- Carries the flight controller and radio of a spraying drone, above its power wiring and under the canopy.
- Stands on four M3 standoffs at (±34, ±82) mm from the hub's centre.
- Electronics: 0.3 kg, at up to 2 g in flight, so 6 N.
- Buyers fit different controllers with tape or straps, and bring cables up from below at several places.
- Live terminals lie underneath.
- The canopy leaves 120 x 210 mm at this height.
- Dry bay, warm in the sun; 2,000 needed each year.

With live studs below, the deck should insulate, so it is 2 mm phenolic laminate. It is drilled and routed from sheet, which needs no tool and lets the slot pattern change with a customer's controller.

The plate is 96 x 180 mm, enough to put material round the four 3.4 mm holes, with 14 mm corner radii. Six slots, 28 x 10 mm, stand in two rows beside the middle. They pass cables or straps near any edge of a controller and leave a 58 mm wide strip unbroken for mounting it.

Strength is no issue: 6 N in the middle of a 164 mm span, on the 76 mm left between slots, gives 246 N mm / 51 mm3 = 5 MPa.

The model, in build123d:

```python
"""Controller deck."""

from build123d import *

M3_CLEAR = 3.4
COVER_SCREWS = [(x * sx, y * sy) for x, y in ((82, 34), (34, 82)) for sx in (1, -1) for sy in (1, -1)]
DECK_SCREWS = COVER_SCREWS[4:]
DECK_W = 96
DECK_L = 180
DECK_T = 2
DECK_R = 14
DECK_SLOTS, DECK_SLOT = [(x, y) for x in (34, -34) for y in (-40, 0, 40)], (28, 10)  # cable ways

with BuildPart() as deck:
    with BuildSketch():
        RectangleRounded(DECK_W, DECK_L, DECK_R)
        with Locations(*DECK_SCREWS):
            Circle(M3_CLEAR / 2, mode=Mode.SUBTRACT)
        with Locations(*DECK_SLOTS):
            SlotOverall(*DECK_SLOT, rotation=90, mode=Mode.SUBTRACT)
    extrude(amount=DECK_T)

result = deck.part
```
